Upper housing of a round cleaning robot, 50,000 a year. Datum: floor under its centre; y forward, z up, mm.
- Body radius 170, z 20 to 74, behind y -12. In front, a bumper lip (inner radius 158.5, underside z 71.9) slides 4 back.
- Chassis towers: (±62, 120), (±154, -20), (±128, -83), top z 48.
- Rear tank opening 250 wide to z 66; tank top 65.6. Side panels 57 wide to z 48, ±119° from front.
- Lidar axis (0, 46): base joins at z 64, cap ears at 71.2, each at four points on radius 47, the ears turned 20°. Collar 79; belt motor on radius 52 at -45°.
- Buttons 15 across at (±13, 124), top z 77; their board's top 66.6, fixed at x ±31.
- Lid and ring pins 2.4: radius 151 on both axes; (±70, -15).
- Switch tops z 59.9 at (±131, 29) need retaining.
- Wheel hoods below: crowns at z 71.4, x ±97 to ±124, y -3.
- Screw heads below: (±48, 72) at z 48; (22, -5) at 25.4.
- A palm presses 150 N at the lidar.

This is a large visible cover with many fixing points, so I mould it in ABS with a 2.5 wall. The gate goes on the front ledge, which the bumper hides.

The ledge, radius 160.3 and top at z 71.4, carries the bumper's lip with 0.5 of play. Six bosses drop 23.5 from the deck to the chassis towers; they are cored from above to limit sink marks.

The deck is nearly flat and holed for the lidar, so it would sag under a palm. Ribs 1.6 thick and 5 deep stiffen it. They keep clear of the wheel hoods. The deck's underside, at z 71.5, would clear the hoods' crowns by only 0.1, less than the mouldings vary, so it is hollowed by 0.4 there, from x ±96 to ±126 and y -12 to 6; that leaves a gap of 0.5 under a wall of 2.1. Three posts end 0.3 above the screw heads below: they touch nothing in normal use and carry the load once the deck gives. A lasting 150 N is still too much by estimate; the brief palm load must be tested. Each of the three posts is a cross of two ribs, 8 wide and 1.6 thick at the foot, without a core. In a round post at (22, -5) the core would be 45.8 deep and 3.2 across at the tip, 14 times as deep as wide, where about 4 is usual for a pin held at one end, and the melt would bend it. At (±48, 72), 23.2 deep, it would be at 7 times and also too slender. With their draft the ribs are up to 2.6 thick at the deck, and the lid hides the sink marks over them.

Deeper ribs at the rear stop 0.3 above the tank and keep it down. Two short posts hold the switches in place. A slot 20 wide from the lidar to its motor lets the belt be changed from above.

The part in FreeCAD (millimetres):

```python
"""Top shell."""

import FreeCAD as App
import Part
from FreeCAD import Vector
from math import acos, atan2, cos, degrees, hypot, radians, sin, tan

WALL, THIN, RIB = 2.5, 1.8, 1.6
DRAFT, LEAST_DRAFT, LAND = 1.0, 0.6, 2.8  # a land is the part of a bore without draft
BOSS_D = 6.2
PILOT_D = 2.3
SMALL_BOSS_D = 5.0
SMALL_PILOT_D = 1.7
EAR_T = 2
BODY_R, EDGE_R = 170, 6
SKIRT_Z = 20
RIM_Z = 73.7
DECK_Z = 74
LID_Z = 77
CEILING_Z = DECK_Z - WALL
SKIRT_LEAN = 0.55
DECK_R, LEDGE_R, LEDGE_Z = 154, 160.3, 69.2  # the ledge carries the bumper's lip
RING_PINS, LID_PINS, PIN_D = [(0, 151), (0, -151), (151, 0), (-151, 0)], [(70, -15), (-70, -15)], 2.4
POST_LIFT = 2.7
TOWERS = [(62, 120), (154, -20), (128, -83)]
TOWER_Z = 48
PANEL_ANGLE, PANEL_W, PANEL_Z = 119, 57, 48
KEY_X = 13
KEY_Y = 124
KEY_D = 15
OVAL_W = 54
OVAL_H = 27
KEY_BOARD_Z = 65
KEY_SCREW_X = 31
BOARD_T = 1.6
BUMPER_END_Y = -7
BUMPER_TRAVEL = 4
SEAM_Y = BUMPER_END_Y - BUMPER_TRAVEL - 0.3
SWITCH_H = 10
SWITCH_T = 6.4
SWITCH_PITCH = 9.5
PLUNGER_H = 5
LIFT_PRESS = 2
MODULE = 0.6
PINION_TEETH = 12
WHEEL_TEETH = 48
STAGE = MODULE * (PINION_TEETH + WHEEL_TEETH) / 2
CASE_R = 17.5
WHEEL_D = 68
WHEEL_Y = -3
AXLE_Z = WHEEL_D / 2
ARM_L = 3 * STAGE
PIVOT_Y = WHEEL_Y + ARM_L
HOOD_Z = AXLE_Z + CASE_R + 2
EAR_BACK = 14
LIFT_SWITCH_X, LIFT_SWITCH_Y = 138.4, PIVOT_Y - EAR_BACK - PLUNGER_H + LIFT_PRESS
ROLLER_Z = 21
DECK_SCREWS = [(-85, -20), (-85, -58), (-8, -5), (22, -5)]
LIDAR_Y = 46
CAP_D = 74
COLLAR_D = 79
CAP_EAR_Z = 71.2
CAP_EAR_D = 9
CAP_TURN = 20
BELT_SLOT_W = 20
LIDAR_BASE_Z = 62
LIDAR_EAR_R = 47
LIDAR_MOTOR_R = 52
LIDAR_MOTOR_ANGLE = -45
BAY_Y = -74
BAY_RIM_X = 125
BAY_Z = 66
TANK_Y = BAY_Y - 2
BOARD_Z = 44
BOARD_SCREWS = [(48, 72), (44, 107)]
UP = Vector(0, 0, 1)


def polar(r, angle, centre=(0, 0)):
    return centre[0] + r * cos(radians(angle)), centre[1] + r * sin(radians(angle))


def both(*places):
    """Each place and its twin on the left."""
    return [(side * x, y) for x, y in places for side in (1, -1)]


def at(places, shape):
    """A copy of the shape at each place."""
    return [shape.translated(Vector(x, y, 0)) for x, y in places]


def outline(*corners):
    """A polygon of (x, z) in the XZ plane; a third number rounds that corner."""
    points = [Vector(c[0], 0, c[1]) for c in corners]
    bends = []
    for k, p in enumerate(points):
        if len(corners[k]) == 3:
            r = corners[k][2]
            before = (points[k - 1] - p).normalize()
            after = (points[(k + 1) % len(points)] - p).normalize()
            half = before.getAngle(after) / 2
            middle = (before + after).normalize()
            reach = r / tan(half)
            bends.append((p + before * reach, p + middle * (r / sin(half) - r), p + after * reach))
        else:
            bends.append((p,))
    edges = []
    for bend, following in zip(bends, bends[1:] + bends[:1]):
        if len(bend) == 3:
            edges.append(Part.Arc(*bend).toShape())
        edges.append(Part.LineSegment(bend[-1], following[0]).toShape())
    return Part.Face(Part.Wire(edges))


def rect(x0, x1, y0, y1):
    """A rectangle, as a function that draws it grown by some distance."""
    def draw(grow=0.0):
        a, b, c, d = x0 - grow, x1 + grow, y0 - grow, y1 + grow
        return Part.makePolygon([Vector(a, c, 0), Vector(b, c, 0), Vector(b, d, 0), Vector(a, d, 0), Vector(a, c, 0)])
    return draw


def centred(w, h):
    return rect(-w / 2, w / 2, -h / 2, h / 2)


def wrap(*circles):
    """The outline of a taut band round circles (x, y, r), given anticlockwise; like rect, a function of its growth."""
    pairs = list(zip(circles, circles[1:] + circles[:1]))
    ways = [degrees(atan2(b[1] - a[1], b[0] - a[0]) - acos((a[2] - b[2]) / hypot(b[0] - a[0], b[1] - a[1]))) for a, b in pairs]

    def draw(grow=0.0):
        edges = []
        for k, (a, b) in enumerate(pairs):
            sweep_angle = (ways[k] - ways[k - 1]) % 360
            arc = [Vector(*polar(a[2] + grow, ways[k - 1] + f * sweep_angle, a), 0) for f in (0, 0.5, 1)]
            edges.append(Part.Arc(*arc).toShape())
            edges.append(Part.LineSegment(arc[2], Vector(*polar(b[2] + grow, ways[k], b), 0)).toShape())
        return Part.Wire(edges)
    return draw


def drafted(draw, z0, z1, taper=DRAFT):
    """A solid on an outline from z0 to z1; it narrows toward z1."""
    lean = abs(z1 - z0) * tan(radians(taper))
    return Part.makeLoft([draw().translated(UP * z0), draw(-lean).translated(UP * z1)], True, True)


def rod(d, z0, z1):
    return Part.makeCylinder(d / 2, z1 - z0, UP * z0)


def peg(d, z0, z1, taper=LEAST_DRAFT):
    """A drafted boss or cored hole, d across at its tip z1."""
    root = d / 2 + abs(z1 - z0) * tan(radians(taper))
    low, high = (root, d / 2) if z1 > z0 else (d / 2, root)
    return Part.makeCone(low, high, abs(z1 - z0), UP * min(z0, z1))


def turned(*profile):
    """Revolves a profile of (r, z) about z."""
    return outline(*profile).revolve(Vector(0, 0, 0), UP, 360)


def pilot(mouth, floor, d=PILOT_D):
    """The cored hole of a thread-forming screw, with its lead-in; below the first threads it is drafted."""
    way, depth = (1 if floor > mouth else -1), abs(floor - mouth)
    floor_r = d / 2 - max(depth - LAND, 0) * tan(radians(LEAST_DRAFT))
    return turned((0, mouth), (d / 2 + 0.3, mouth), (d / 2, mouth + 0.4 * way), (d / 2, mouth + LAND * way), (floor_r, floor), (0, floor))


def skirt_profile(inset=0.0, top=RIM_Z):
    """The white side with its round edge, or a surface inset from it."""
    return [(0, SKIRT_Z), (BODY_R - inset, SKIRT_Z), (BODY_R - SKIRT_LEAN - inset, top, EDGE_R - inset), (0, top)]


LIDAR_AT = (0, LIDAR_Y)
LIDAR_EARS = [polar(LIDAR_EAR_R, 90 * k, LIDAR_AT) for k in range(4)]
CAP_SCREWS = [polar(LIDAR_EAR_R, CAP_TURN + 90 * k, LIDAR_AT) for k in range(4)]
DECK_POSTS = [(x, y, z + POST_LIFT) for places, z in ((both(BOARD_SCREWS[0]), BOARD_Z + BOARD_T), (DECK_SCREWS[3:], ROLLER_Z + EAR_T)) for x, y in places]
LIDAR_MOTOR_AT = polar(LIDAR_MOTOR_R, LIDAR_MOTOR_ANGLE, LIDAR_AT)


def cap_ear(grow=0.0):
    return wrap((LIDAR_EAR_R, 0, CAP_EAR_D / 2 + grow), (CAP_D / 2 - 6, 0, CAP_EAR_D / 2 + 1.5 + grow))


def cap_ears(shape):
    """The four copies of an ear round the lidar."""
    return [shape.rotated(Vector(0, 0, 0), UP, CAP_TURN + 90 * k).translated(Vector(0, LIDAR_Y, 0)) for k in range(4)]


def oval(grow=0.0):
    return wrap(*[(s * (OVAL_W - OVAL_H) / 2, KEY_Y, OVAL_H / 2 + grow) for s in (1, -1)])


def make_top_shell():
    # rear skirt and deck; in front a ledge for the bumper's lip
    shell = turned(*skirt_profile())
    shell = shell.cut(drafted(rect(-200, 200, SEAM_Y - 0.55, 200), DECK_Z, SKIRT_Z - 1, LEAST_DRAFT))
    shell = shell.fuse(rod(2 * LEDGE_R, LEDGE_Z, LEDGE_Z + 2.2)).removeSplitter()
    shell = shell.fuse(rod(2 * DECK_R, LEDGE_Z, DECK_Z)).removeSplitter()
    inside_y = SEAM_Y - WALL - 0.5
    inside = turned(*skirt_profile(WALL, CEILING_Z))
    inside = inside.cut(Part.makeBox(400, 200 - inside_y, DECK_Z - LEDGE_Z, Vector(-200, inside_y, LEDGE_Z)))
    inside = inside.fuse(rod(2 * (DECK_R - WALL), LEDGE_Z - 1, CEILING_Z)).removeSplitter()
    shell = shell.cut(inside)

    # notches for the tank and the two side panels
    notch = outline((-BAY_RIM_X - 0.7, SKIRT_Z - 1), (BAY_RIM_X + 0.7, SKIRT_Z - 1), (BAY_RIM_X, BAY_Z, 3), (-BAY_RIM_X, BAY_Z, 3))
    shell = shell.cut(notch.translated(Vector(0, -100, 0)).extrude(Vector(0, -80, 0)))
    panel = drafted(rect(-PANEL_W / 2 - 0.4, PANEL_W / 2 + 0.4, 160, 175), SKIRT_Z - 1, PANEL_Z, LEAST_DRAFT)
    shell = shell.cut([panel.rotated(Vector(0, 0, 0), UP, s * PANEL_ANGLE) for s in (1, -1)])

    # the oval that holds the buttons
    shell = shell.fuse(drafted(oval(-0.5), DECK_Z, LID_Z)).removeSplitter()
    shell = shell.cut(drafted(oval(-2.7), CEILING_Z, LID_Z - WALL))
    shell = shell.cut(at(both((KEY_X, KEY_Y)), rod(KEY_D + 0.5, DECK_Z, LID_Z)))

    # hollows over the crowns of the wheel hoods
    shell = shell.cut(at(both((111, WHEEL_Y)), drafted(centred(30, 18), CEILING_Z, CEILING_Z + 0.4)))

    # ribs that stiffen the deck and hold the tank down
    ribs = at(both((55, 0), (100, 0)), drafted(rect(-RIB / 2, RIB / 2, -128, TANK_Y - 2), CEILING_Z, BAY_Z - 0.1))
    for y in (-30, -56):
        ribs.append(drafted(rect(-92, 92, y - RIB / 2, y + RIB / 2), CEILING_Z, CEILING_Z - 5))
    ribs += at(both((86, 0), (56, 0)), drafted(rect(-RIB / 2, RIB / 2, -58, 112), CEILING_Z, CEILING_Z - 5))
    ribs += at(both((127, 0)), drafted(rect(-RIB / 2, RIB / 2, -70, 70), CEILING_Z, CEILING_Z - 5))
    ribs.append(drafted(rect(-92, 92, 104 - RIB / 2, 104 + RIB / 2), CEILING_Z, CEILING_Z - 5))
    ribs += at(both((LIFT_SWITCH_X - SWITCH_PITCH / 2 - 2.6, LIFT_SWITCH_Y - SWITCH_H / 2)),
               drafted(centred(RIB + 0.4, 6), CEILING_Z, HOOD_Z + SWITCH_T + 0.4))  # keeps the lift switch on its pins
    shell = shell.fuse(ribs).removeSplitter()

    # bosses
    towers = both(*TOWERS)
    shell = shell.fuse(at(towers, peg(BOSS_D, CEILING_Z, TOWER_Z, DRAFT))).removeSplitter()
    shell = shell.cut(at(towers, peg(3.2, DECK_Z, TOWER_Z + 11)))
    shell = shell.cut(at(towers, pilot(TOWER_Z, TOWER_Z + 11)))

    # three posts round the turret, each a cross of two ribs; under a load they stand on the heads of screws below
    posts = []
    for x, y, foot in DECK_POSTS:
        lean = (CEILING_Z - foot) * tan(radians(LEAST_DRAFT))
        w, t = 8 + 2 * lean, RIB + 2 * lean  # at the deck; the draft brings them to 8 and RIB at the foot
        posts += at([(x, y)], drafted(centred(w, t), CEILING_Z, foot, LEAST_DRAFT))
        posts += at([(x, y)], drafted(centred(t, w), CEILING_Z, foot, LEAST_DRAFT))
    shell = shell.fuse(posts).removeSplitter()

    key_screws = both((KEY_SCREW_X, KEY_Y))
    shell = shell.fuse(at(key_screws, peg(SMALL_BOSS_D, CEILING_Z, KEY_BOARD_Z + BOARD_T))).removeSplitter()
    shell = shell.cut(at(key_screws, pilot(KEY_BOARD_Z + BOARD_T, DECK_Z - 1.2, SMALL_PILOT_D)))

    # pockets for the cap's ears, and a slot through which the belt is changed
    shell = shell.fuse(cap_ears(drafted(cap_ear(0.4 + THIN), CEILING_Z, CAP_EAR_Z - THIN))).removeSplitter()
    shell = shell.cut(cap_ears(drafted(cap_ear(0.4), DECK_Z, CAP_EAR_Z)))
    shell = shell.fuse(at(CAP_SCREWS, peg(SMALL_BOSS_D, CAP_EAR_Z - 1, CAP_EAR_Z - 6))).removeSplitter()
    shell = shell.cut(at(CAP_SCREWS, pilot(CAP_EAR_Z, CAP_EAR_Z - 6, SMALL_PILOT_D)))
    shell = shell.cut(at([LIDAR_AT], peg(COLLAR_D + 0.6, DECK_Z, CAP_EAR_Z - THIN)))
    slot = Part.Face(wrap((*LIDAR_AT, BELT_SLOT_W / 2), (*LIDAR_MOTOR_AT, BELT_SLOT_W / 2))())
    shell = shell.cut(slot.translated(UP * CEILING_Z).extrude(UP * (DECK_Z - CEILING_Z)))
    shell = shell.fuse(at(LIDAR_EARS, peg(BOSS_D, CEILING_Z, LIDAR_BASE_Z + EAR_T))).removeSplitter()
    shell = shell.cut(at(LIDAR_EARS, pilot(LIDAR_BASE_Z + EAR_T, DECK_Z - 1.2)))

    shell = shell.cut(at(RING_PINS + LID_PINS, rod(PIN_D + 0.2, LEDGE_Z, DECK_Z)))
    return shell.removeSplitter()


result = make_top_shell()
Part.show(result)
```
